A robot's vertical joint has a grease room above its reducer. Fresh grease is pumped in from below, and the old grease must leave only after it has covered the gears. The outlet needs a raised mouth.

Heights are from the top face of the reducer's fixed carrier:
- A hole in the carrier, 12 mm deep, leads on into a 6 mm passage. Its diameter is yours to choose; its centre is 116 mm from the joint's axis.
- The gears' upper faces are at 35 and 36 mm, the room's roof at 39 mm.
- A motor pinion sweeps round the axis out to a radius of 109.5 mm. The room's wall turns too, at 122 mm.
- It must stay put for the joint's life, with no access after assembly.
- 300 a year.

Grease will leave wherever the outlet's mouth is, so the mouth has to stand between the gears at 36 mm and the roof at 39 mm. A plain length of tube does that. It is sawn from drawn mild steel tube to 48.5 mm: 12 mm sits in the carrier and 36.5 mm stands up. The mouth is then 0.5 mm above the higher gear and 2.5 mm below the roof, which leaves the grease a way in.

The tube is 7.94 mm across. On its radius of 116 mm, it clears the sweeping pinion by 2.5 mm and the turning wall by 2 mm. A wall of 0.9 mm leaves a bore of 6.1 mm, so the pipe is no narrower than the passage below it.

It is held by a press fit, with the hole 0.03 mm smaller than the tube, so no fastener can come loose among the gears. Drawn tube can be some 0.08 mm over or under its nominal size, which is more than the press, so each batch of tube is measured and the holes are reamed to suit it. Tumbling removes the saw's burrs, which would otherwise end up in the grease.

The part in CadQuery (millimetres):

```python
"""Overflow pipe, on its own axis. Z points down: the carrier's top face is at z = -21, and the mouth at z = -57.5."""

import cadquery as cq

CASE_BACK = -26
CUP_FLOOR = -60
OVERFLOW_D = 7.938
OVERFLOW_WALL = 0.9
OVERFLOW_ZS = (CUP_FLOOR + 2.5, CASE_BACK + 17)

z0, z1 = OVERFLOW_ZS

result = (
    cq.Workplane("XY", origin=(0, 0, z0))
    .circle(OVERFLOW_D / 2)
    .circle(OVERFLOW_D / 2 - OVERFLOW_WALL)
    .extrude(z1 - z0)
)
```
